The housing joins a servo motor's two end shields, 147 mm apart, and takes the stator's heat, about 135 W at standstill, to still air. Measure from its front end, and count angles anticlockwise from the right, seen from the rear.

The stator stack is 110.1 mm across and 85 mm long, starting at 26 mm, with a keyway 4.1 mm wide and 1.75 mm deep at 180 degrees. It must stay put under 36 Nm, even hot. The shields' spigots are 6 mm long, 108 mm across in front and 110 mm behind. At each end M5 screws enter by up to 12 mm at radius 60.3 mm, 21 degrees, and 62.4 mm, 59 degrees, in every quarter. A 4 mm dowel sets the rear shield at radius 61.2 mm, 31 degrees.

Four M8 bolts with 15 mm washers pass alongside on a 130 mm circle. A 28 mm square connector sits on top, 63 mm above the axis, centred at 133 mm, with M3 screws at 22.6 mm pitch; resin inside ends at 125.4 mm. It needs an earth point inside. Outside: coolant spray, a 140 mm square. We build 5,000 a year.

One constant section suits this job, so I extrude it in 6063-T6, saw it a little long, then face the rear end and bore it in one chucking. I then turn it round, seat it flat on that end and face the front to 147 mm, since the ends square up the shields and their bearings. A casting's draft would use up the wall.

The outline is a 126 mm square with a notch of 7.7 mm radius along each bolt, just wider than the washers. That leaves 2.3 mm of wall to the 110 mm bore. A 1 mm step at 26 mm stops the stack.

The housing is shrunk on with 0.1 mm. Aluminium outgrows steel by that much near 100 °C, so two holes in the side take pressed pins that stand in the keyway and hold the torque at any heat.

The M5 threads are 14 mm deep. The 14 mm lead hole starts at 126 mm, just behind the resin. The earth seat is milled into the bore's wall and left unpainted; it leans toward the open rear end, where a driver can reach its M4 screw.

The housing alone doesn't shed the 135 W. At 100 °C in air of 40 °C, its outside of 0.067 m² gives off about 56 W, at 14 W/m²K. Fins don't close the gap. The 140 mm square leaves them 7 mm a side, where at most 36 fit at 8 mm pitch and add 0.074 m². As they face each other, they gain little but convection, about 6 W/m²K, which makes 27 W and leaves 52 W over.

So the housing misses this need, and I find no cure within the brief. The lead engineer has to choose. Either the flange is always bolted to a metal machine part, which carries off the other 79 W through the front end shield, or the standstill current comes down to about 64%, since the heat goes with its square. I'd take the machine part, as it keeps the full standstill torque.

CAD program (FreeCAD, mm):

```python
"""Housing. A length of cross-shaped extrusion; the stator stops on the step in its bore.

z = 0 is the front end, z runs to the rear and y is up. STACK_Z, STATOR_PIN_Z, POWER_Z and EARTH_Z count from
the motor's flange face, which lies FLANGE_T in front of that end.
"""

import math
import FreeCAD as App
import Part
from FreeCAD import Vector

HALF = 63  # half the width, and the shaft's height
SIDE_FLAT, BOW_END, BOW_R = 19, (39, 61.1), 300
MOUNT_R = 65
TIE_SCREWS = [(62.4, 59), (60.3, 21)]  # radius and angle, in each quarter
NOTCH_R, NOTCH_EDGE_R = 7.7, 4  # room along the body for the mounting bolts, which take the small washers ISO 7092 (15 across)
NOSE = 0.4
DOWEL_TIGHT = 3.98
DOWEL_CORE = 3.8
FLANGE_T = 10
HOUSING_L = 147
FRONT_BORE_R = 54
STATOR_R = 55
TIE_TAP, TIE_DRILL = 14, 17
POWER_HOLE_D = 14
STATOR_PIN_Z = (46, 96)
REAR_DOWEL_AT, REAR_DOWEL_SEAT, REAR_DOWEL_DRILL = (61.2, 31), 6, 7.5
EARTH_AT, EARTH_Z, EARTH_TILT, EARTH_TAP, EARTH_DRILL = (58, -22), 142, 50, 7.8, 9  # the screw leans toward the open rear end
EARTH_SEAT_W, EARTH_SEAT_L, LUG_TURN = 8.5, 13, 115
STACK_Z = 36
POWER_Z = 143  # its lead hole lies behind the potting
BASE_PITCH = 22.6
BASE_TAP = 5.8
BASE_DRILL = 6.8

X, Y, Z = Vector(1, 0, 0), Vector(0, 1, 0), Vector(0, 0, 1)


def polar(radius, angle):
    return radius * math.cos(math.radians(angle)), radius * math.sin(math.radians(angle))


MOUNT_HOLES = [polar(MOUNT_R, 45 + 90 * k) for k in range(4)]
TIE_HOLES = [polar(r, a + 90 * k) for k in range(4) for r, a in TIE_SCREWS[::-1]]
BASE_HOLES = [(x * BASE_PITCH / 2, y * BASE_PITCH / 2) for x, y in ((1, 1), (-1, 1), (-1, -1), (1, -1))]


def revolved(points):
    """A half section (radius, z), revolved about z."""
    corners = [Vector(r, 0, z) for r, z in points]
    return Part.Face(Part.makePolygon(corners + corners[:1])).revolve(Vector(0, 0, 0), Z, 360)


def tapped_hole(tap, tap_depth, core, depth):
    """The room of a blind tapped or reamed hole that runs down from z = 0, with its drill's 140 degree point."""
    tip = depth + core / 2 * math.tan(math.radians(20))
    return revolved([(0, 0), (tap / 2, 0), (tap / 2, -tap_depth), (core / 2, -tap_depth), (core / 2, -depth), (0, -tip)])


def arc(centre, start, end):
    """The short arc about a centre."""
    middle = centre + ((start + end) * 0.5 - centre).normalize() * (start - centre).Length
    return Part.Arc(start, middle, end).toShape()


def cross_outline():
    """Four flats that bow away toward the corners, with a notch along each mounting bolt."""
    mount = MOUNT_HOLES[0][0]
    flank = mount - NOTCH_R
    bow_start, bow_end = Vector(SIDE_FLAT, HALF, 0), Vector(BOW_END[0], BOW_END[1], 0)
    chord = bow_end - bow_start
    inward = Vector(chord.y, -chord.x, 0).normalize()
    bow_centre = (bow_start + bow_end) * 0.5 + inward * math.sqrt(BOW_R**2 - (chord.Length / 2) ** 2)

    # the rounded edge between the bow and the notch's flank
    edge_x = flank - NOTCH_EDGE_R
    edge_y = bow_centre.y + math.sqrt((BOW_R - NOTCH_EDGE_R) ** 2 - (edge_x - bow_centre.x) ** 2)
    edge_centre = Vector(edge_x, edge_y, 0)
    bow_stop = bow_centre + (edge_centre - bow_centre).normalize() * BOW_R
    flank_top, flank_foot = Vector(flank, edge_y, 0), Vector(flank, mount, 0)

    eighth = [
        arc(bow_centre, bow_start, bow_stop),
        arc(edge_centre, bow_stop, flank_top),
        Part.LineSegment(flank_top, flank_foot).toShape(),
    ]
    quarter = [
        Part.LineSegment(Vector(-SIDE_FLAT, HALF, 0), bow_start).toShape(),
        *eighth,
        arc(Vector(mount, mount, 0), flank_foot, Vector(mount, flank, 0)),
        *[edge.mirror(Vector(0, 0, 0), Vector(1, -1, 0)) for edge in reversed(eighth)],
    ]
    edges = [edge.rotated(Vector(0, 0, 0), Z, -90 * k) for k in range(4) for edge in quarter]
    return Part.Face(Part.Wire(edges))


HOUSING_BORE = [(STATOR_R + 0.5, HOUSING_L), (STATOR_R, HOUSING_L - 1.2), (STATOR_R, STACK_Z - FLANGE_T), (FRONT_BORE_R, STACK_Z - FLANGE_T), (FRONT_BORE_R, 1.2), (FRONT_BORE_R + 0.5, 0)]


def connector_seat(y, z):
    return App.Placement(Vector(0, y, z), App.Rotation(X, -90))


def earth_seat(z):
    """The earth lug's seat in the bore's wall, with the screw along its z."""
    turn = App.Placement(Vector(0, 0, 0), App.Rotation(Z, EARTH_AT[1]))
    return turn * App.Placement(Vector(EARTH_AT[0], 0, z), App.Rotation(Y, -EARTH_TILT))


def slot(length, width, depth):
    """A slot along x from the origin, with its length between the centres of its ends."""
    r = width / 2
    a, b, c, d = Vector(0, -r, 0), Vector(length, -r, 0), Vector(length, r, 0), Vector(0, r, 0)
    wire = Part.Wire([
        Part.LineSegment(a, b).toShape(),
        Part.Arc(b, Vector(length + r, 0, 0), c).toShape(),
        Part.LineSegment(c, d).toShape(),
        Part.Arc(d, Vector(-r, 0, 0), a).toShape(),
    ])
    return Part.Face(wire).extrude(Vector(0, 0, depth))


housing = cross_outline().extrude(Vector(0, 0, HOUSING_L))

bore = revolved([(0, HOUSING_L), *HOUSING_BORE, (0, 0)])
step = [
    e for e in bore.Edges
    if isinstance(e.Curve, Part.Circle)
    and abs(e.Curve.Radius - STATOR_R) < 0.01
    and abs(e.CenterOfMass.z - (STACK_Z - FLANGE_T)) < 0.01
]
housing = housing.cut(bore.makeFillet(NOSE / 2, step))

holes = []
tie_hole = tapped_hole(5, TIE_TAP, 4.2, TIE_DRILL)
for x, y in TIE_HOLES:
    holes.append(tie_hole.rotated(Vector(0, 0, 0), X, 180).translated(Vector(x, y, 0)))
    holes.append(tie_hole.translated(Vector(x, y, HOUSING_L)))

rear_dowel = tapped_hole(DOWEL_TIGHT, REAR_DOWEL_SEAT, DOWEL_CORE, REAR_DOWEL_DRILL)
holes.append(rear_dowel.translated(Vector(*polar(*REAR_DOWEL_AT), HOUSING_L)))

for z in STATOR_PIN_Z:
    holes.append(Part.makeCylinder(DOWEL_TIGHT / 2, 12, Vector(-HALF, 0, z - FLANGE_T), X))

holes.append(Part.makeCylinder(POWER_HOLE_D / 2, 15, Vector(0, HALF, POWER_Z - FLANGE_T), Vector(0, -1, 0)))
base_hole = tapped_hole(3, BASE_TAP, 2.5, BASE_DRILL)
for x, y in BASE_HOLES:
    place = connector_seat(HALF, POWER_Z - FLANGE_T) * App.Placement(Vector(x, y, 0), App.Rotation())
    holes.append(base_hole.transformed(place.toMatrix()))
housing = housing.cut(holes)

seat = earth_seat(EARTH_Z - FLANGE_T)
lug = seat * App.Placement(Vector(0, 0, 0), App.Rotation(Z, LUG_TURN))
housing = housing.cut(slot(EARTH_SEAT_L, EARTH_SEAT_W, 12).transformed(lug.toMatrix()))  # milled, and kept bare of paint
housing = housing.cut(tapped_hole(4, EARTH_TAP, 3.3, EARTH_DRILL).transformed(seat.toMatrix()))

result = housing
Part.show(result)
```
